One piece must take torque from a servo's last pinion to its arm. Zero is the lower bearing's underside; mm.
- Bearings 6 × 10 × 3 at 0–3 and 8–11. The lower one's inner ring is fixed on a post and its outer ring turns with this part; the upper one's inner ring turns.
- Pinion: ten teeth, module 0.5, 20°, shift +0.35, 11.0 centres, at 0.5–5.1. Ratio 3.4:1. On its axis a 14.5 wheel turns at 5.1–7.5.
- Sensor shaft from below: 3 mm, flatted to 1.48, up to 6.2; no play wanted.
- Pressed-in 1.5 × 6.8 stop pin, radius 6.35, opposite the pinion, top at 7.4, 150 N.
- Arm: 25-tooth, 5.9 servo spline at 12.7–16.7, M3 × 6 screw, 4.9 of it in the shaft.
- Housing wall 9.0 from the axis.

Stall: 0.95 N m, with 96 N sideways at 20.8. 100,000 a year.

Wheel, shaft and spline are one piece of C360 brass, so no joint between them has to carry 0.95 N m. It is turned from bar and hobbed, and the spline is broached from outside into a 5.2 mm neck.

The wheel is 4 mm thick. Stall puts 112 N on a tooth, about 200 MPa at the root, where this brass yields at up to 310. The tips are turned to 17.5 mm to clear the housing. The lower bearing sits inside the wheel in a 10.02 mm bore, which saves height; a relief keeps its fixed inner ring free. The stop pin's hole runs midway between that bore and the tooth roots, with 0.6 mm on each side.

Above the wheel the shaft is 6.8 mm across, which passes the neighbouring wheel by 0.34 mm. The upper journal is 5.98 mm and slips in by hand. A 1.5 mm slot with a funnel mouth takes the sensor's blade. Dry, it would leave the blade 0.02 mm of play, and the arm could turn about 0.4° either way before the sensor follows; as no play is wanted, 1 mm³ of retaining compound is spread on the slot's two flat walls at assembly and sets before the servo first runs. Left in the closed end it would miss the blade, which stops 0.3 mm short and leaves 1.65 mm³ free there. Much more could run down into the bearing. The sensor's shaft then shares the gear's 0.15 mm of end float, which the sensor must allow, and the two are replaced together. The neck, hollow for the M3 thread, sees about 100 MPa combined at stall.

The part in CadQuery (millimetres):

```python
"""Output gear. Heights count from the underside of the servo's case; the brief's zero is at z = 25.8."""

import math
import cadquery as cq


class Gear:
    def __init__(self, module, teeth, shift, angle=20, backlash=0.03):
        self.module, self.teeth, self.shift = module, teeth, shift
        self.angle, self.backlash = angle, backlash


output_wheel = Gear(0.5, 34, -0.35)
output_tip_d = 17.5  # its tips are turned short to clear the case
spline = Gear(0.22, 25, -0.1, 30, 0)  # standard 25-tooth servo spline, 5.9 across


def tip_d(gear):
    return gear.module * (gear.teeth + 2 + 2 * gear.shift)


def root_d(gear):
    return tip_d(gear) - 4.5 * gear.module


output_z = (26.4, 30.4)
pin_d = 1.5
pin_press = 0.02
bearing_w = 3.0
relief_d = 8.4
relief = 0.2
lower_bearing_z = 25.8
upper_bearing_z = 33.8
shoulder_d = 6.8
gear_seat_d, journal_d, bearing_float = 10.02, 5.98, 0.15  # the gear slips over the lower bearing and into the upper one by hand
shoulder_z = upper_bearing_z - bearing_float
spline_z, spline_point, neck_d = (38.5, 42.5), 0.35, 5.2
spline_root_d = 5.25
arm_tap_depth = 5.8
arm_drill_depth = 6.8
socket_l, socket_w, socket_top, socket_funnel = 4.0, 1.5, 32.3, 0.4  # retaining compound takes up the 1.48 blade's play
stop_r = 6.35
m3_d = 3.0
m3_core = 2.5
lead_in = 0.3


def level(z):
    return cq.Workplane("XY", origin=(0, 0, z))


def polar(r, angle):
    return r * math.cos(angle), r * math.sin(angle)


def toothed(plane, gear, outside=None, inside=None):
    """Outline of an involute gear with a tooth on +x; outside and inside cut its tips and roots short."""
    pressure, pitch_r = math.radians(gear.angle), gear.module * gear.teeth / 2
    base_r, tip_r, root_r = pitch_r * math.cos(pressure), (outside or tip_d(gear)) / 2, (inside or root_d(gear)) / 2
    thickness = gear.module * (math.pi / 2 + 2 * gear.shift * math.tan(pressure)) - gear.backlash

    def half_angle(r):
        roll = math.acos(min(base_r / r, 1))
        return thickness / (2 * pitch_r) + math.tan(pressure) - pressure - math.tan(roll) + roll

    foot_r = root_r if inside else root_r + 0.25 * gear.module  # the hob rounds the root below this
    start_r, pitch = max(base_r, foot_r), 2 * math.pi / gear.teeth
    middle_r = (start_r + tip_r) / 2
    foot = half_angle(start_r)
    outline = plane.moveTo(*polar(foot_r, -foot))
    for middle in (k * pitch for k in range(gear.teeth)):
        if start_r > foot_r:
            outline = outline.lineTo(*polar(start_r, middle - foot))
        outline = (
            outline
            .threePointArc(polar(middle_r, middle - half_angle(middle_r)), polar(tip_r, middle - half_angle(tip_r)))
            .threePointArc(polar(tip_r, middle), polar(tip_r, middle + half_angle(tip_r)))
            .threePointArc(polar(middle_r, middle + half_angle(middle_r)), polar(start_r, middle + foot))
        )
        if start_r > foot_r:
            outline = outline.lineTo(*polar(foot_r, middle + foot))
        outline = outline.threePointArc(polar(root_r, middle + pitch / 2), polar(foot_r, middle + pitch - foot))
    return outline.close()


def turned(outline):
    """A half section of (radius, z) corners, revolved about z."""
    return cq.Workplane("XZ").polyline(outline).close().revolve(360, (0, 0, 0), (0, 1, 0))


seat_top, journal_top = lower_bearing_z + bearing_w, upper_bearing_z + bearing_w
r = journal_d / 2
shaft = turned([(0, output_z[1]), (shoulder_d / 2, output_z[1]), (shoulder_d / 2, shoulder_z), (r, shoulder_z),
                (r, journal_top - lead_in), (r - lead_in, journal_top), (neck_d / 2, journal_top),
                (neck_d / 2, spline_z[0]), (0, spline_z[0])])
point = turned([(0, spline_z[0]), (r, spline_z[0]), (r, spline_z[1] - spline_point), (r - spline_point, spline_z[1]),
                (0, spline_z[1])])
splines = toothed(level(spline_z[0]), spline, None, spline_root_d).extrude(spline_z[1] - spline_z[0])
wheel = toothed(level(output_z[0]), output_wheel, output_tip_d).extrude(output_z[1] - output_z[0])
part = splines.intersect(point).union(shaft).union(wheel)

part = part.cut(level(spline_z[1]).circle(m3_d / 2).extrude(-arm_tap_depth))
part = part.cut(level(spline_z[1]).circle(m3_core / 2).extrude(-arm_drill_depth))

# seat of the lower bearing, slot for the sensor's shaft
seat = turned([(0, output_z[0]), (gear_seat_d / 2 + lead_in, output_z[0]), (gear_seat_d / 2, output_z[0] + lead_in),
               (gear_seat_d / 2, seat_top), (relief_d / 2, seat_top), (relief_d / 2, seat_top + relief),
               (0, seat_top + relief)])
part = part.cut(seat)
part = part.cut(level(seat_top).slot2D(socket_l, socket_w).extrude(socket_top - seat_top))
socket_mouth = cq.selectors.BoxSelector(
    (-socket_l, -socket_w, seat_top + relief - 0.05),
    (socket_l, socket_w, seat_top + relief + 0.05),
    boundingbox=True,
)
part = part.edges(socket_mouth).chamfer(socket_funnel)

pin_hole = level(output_z[0]).center(-stop_r, 0).circle((pin_d - pin_press) / 2).extrude(output_z[1] - output_z[0])
result = part.cut(pin_hole)
```
